This is the outer shell of a vacuum oven's door. Inside, a glass pane floats on springs, and vacuum presses it onto the chamber, not onto this shell.

Sizes run from the door's middle and its front face.

- Outline: in line with a fixed collar, 436 mm square, whose edge lies 50 mm behind the face. Gap: at most 8 mm, to keep fingers off the hot rim.
- Inside lies a steel tube frame, 432 mm square, welded to the shell. It carries 6 mm steel bars, tapped M5, which lie against the hinge edge and the latch edge.
- View: at least 250 mm square.
- A shield stands on four M5 screws, 304 mm apart each way.
- Hinge edge: M5 screws 59.25 and 177.75 mm above and below the middle. Latch edge: 38 mm. All are 28.5 mm behind the face.
- The hinge's knuckles, 406.4 mm long, begin 43 mm behind the face. The door must adjust 1 mm inward.
- Loads: door 13 kg, 100 N lean, 200 N latch pull.
- 600 a year, indoors.

With no vacuum force to carry, the shell can be thin sheet. I use 1.5 mm steel DC01, laser cut, folded on four sides and powder coated. The tube frame inside stiffens it.

The sides are 42.5 mm deep. That leaves 7.5 mm to the collar, enough for the door to be adjusted and too little for a finger to reach the hot rim easily. The inside is 433 mm square and takes the 432 mm frame with 0.5 mm of play a side.

The window is 280 mm square with 12 mm corners, 30 mm more than the view asked for. The shield's four holes, 6.4 mm, take clinch nuts, since 1.5 mm of sheet is too thin for an M5 thread.

Hinge and latch screws pass through plain 5.5 mm holes into the frame's tapped bars.

Along the hinge the edge is cut back by 1 mm over 410 mm. Otherwise the sheet would meet the knuckles after 0.5 mm. The gap to the collar grows to 8.5 mm there, but the knuckles, 6 mm thick, fill it but for slits of 1.5 and 1 mm.

The cut is longer than the knuckles, by 1.8 mm at each end. If it were only as long as they are and the hinge sat slightly high or low, an end of the cut would catch them after 0.5 mm, short of the 1 mm needed. At these ends the gap to the collar is open at 8.5 mm, 0.5 mm over the limit, but a notch 1.8 mm long lets no finger in.

The model, in build123d:

```python
"""Door pan, lying on its front face: y runs up the door, z from the face toward the oven, and the hinge edge is at -x.
DOOR_Y and DOOR_SCREW_Y, the places of face and edge screws, count from the cabinet's rear."""

from build123d import *

SHEET_GAP = 0.2
CLEAR = {4: 4.5, 5: 5.5, 6: 6.6}
DOOR, DOOR_DEEP, DOOR_T, DOOR_Y = 436, 42.5, 1.5, 643
DOOR_SCREW_Y = 614.5
HINGE_L = 406.4
HINGE_PITCH = 118.5
HINGE_ZS = [(k - 1.5) * HINGE_PITCH for k in range(4)]
KNUCKLE_RELIEF = 1  # in the pan's edge behind the leaf, so that the door can be set inward
RELIEF_PLAY = 1.8  # at each end of the knuckles, as the hinge may sit slightly high or low
WINDOW, WINDOW_R = 280, 12
SHIELD_PITCH = 304
LATCH_SCREW_Z = 38
X, Y, Z = Vector(1, 0, 0), Vector(0, 1, 0), Vector(0, 0, 1)
UP, DOWN = (Align.CENTER, Align.CENTER, Align.MIN), (Align.CENTER, Align.CENTER, Align.MAX)
SIDES = (-1, 1)


def at(point, axis, across=None):
    """A place whose z runs along axis. On an upright face its y points up, unless across gives its x."""
    return Plane(point, x_dir=across or (X if abs(axis.Z) > 0.9 else Z.cross(axis)), z_dir=axis).location


def fold(corner, inward, up, length, leg, t, r=None, ear=0, mitre=False):
    """A square bend with its leg. corner: the middle of the sharp outer edge; ear: how far the leg runs past each end of the bend."""
    outer, half = (r or t) + t, length / 2 + ear
    tip = half - (leg - outer) * mitre
    with BuildPart() as flange:
        with BuildSketch(Plane(corner, x_dir=inward, z_dir=inward.cross(up))):
            with Locations((outer, outer)):
                Circle(outer)
                Circle(outer - t, mode=Mode.SUBTRACT)
            Rectangle(outer, outer, align=Align.MIN, mode=Mode.INTERSECT)
        extrude(amount=length / 2, both=True)
        with BuildSketch(Plane(corner, x_dir=up.cross(inward), z_dir=inward)):
            Polygon((-half, outer), (half, outer), (tip, leg), (-tip, leg), align=None)
        extrude(amount=t)
    return flange.part


def pan(w, h, deep, t):
    """A tray with closed corners; its outer face lies on z = 0 and its four sides stand up."""
    with BuildPart() as tray:
        Box(w - 4 * t, h - 4 * t, t, align=UP)
        for s in SIDES:
            add(fold((s * w / 2, 0, 0), X * -s, Z, h - 4 * t, deep, t, ear=2 * t - 2 * SHEET_GAP))
            add(fold((0, s * h / 2, 0), Y * -s, Z, w - 4 * t, deep, t, ear=t - SHEET_GAP))
    return tray.part


def door_edge_screws():
    """Places on the door's edges, about its middle and each looking outward: for the hinge, and for the latch."""
    return [at((-DOOR / 2, 0, z), -X) for z in HINGE_ZS], [at((DOOR / 2, 0, s * LATCH_SCREW_Z), X) for s in SIDES]


CLINCH = {3: (4.2, 6.3, 1.5), 4: (5.4, 7.9, 2), 5: (6.4, 8.7, 2), 6: (8.7, 11, 4)}  # shank, body, body's height

with BuildPart() as door:
    add(pan(DOOR, DOOR, DOOR_DEEP, DOOR_T))  # its corners keep their bend reliefs
    with BuildSketch():
        RectangleRounded(WINDOW, WINDOW, WINDOW_R)
        with GridLocations(SHIELD_PITCH, SHIELD_PITCH, 2, 2):
            Circle(CLINCH[5][0] / 2)
    extrude(amount=DOOR_T, mode=Mode.SUBTRACT)
    with Locations(Location((0, 0, DOOR_Y - DOOR_SCREW_Y), (-90, 0, 0))), Locations(*sum(door_edge_screws(), [])):
        Hole(CLEAR[5] / 2, 2 * DOOR_T)
    with Locations((-DOOR / 2, 0, DOOR_DEEP)):
        Box(2 * DOOR_T, HINGE_L + 2 * RELIEF_PLAY, KNUCKLE_RELIEF, align=DOWN, mode=Mode.SUBTRACT)

result = door.part
```
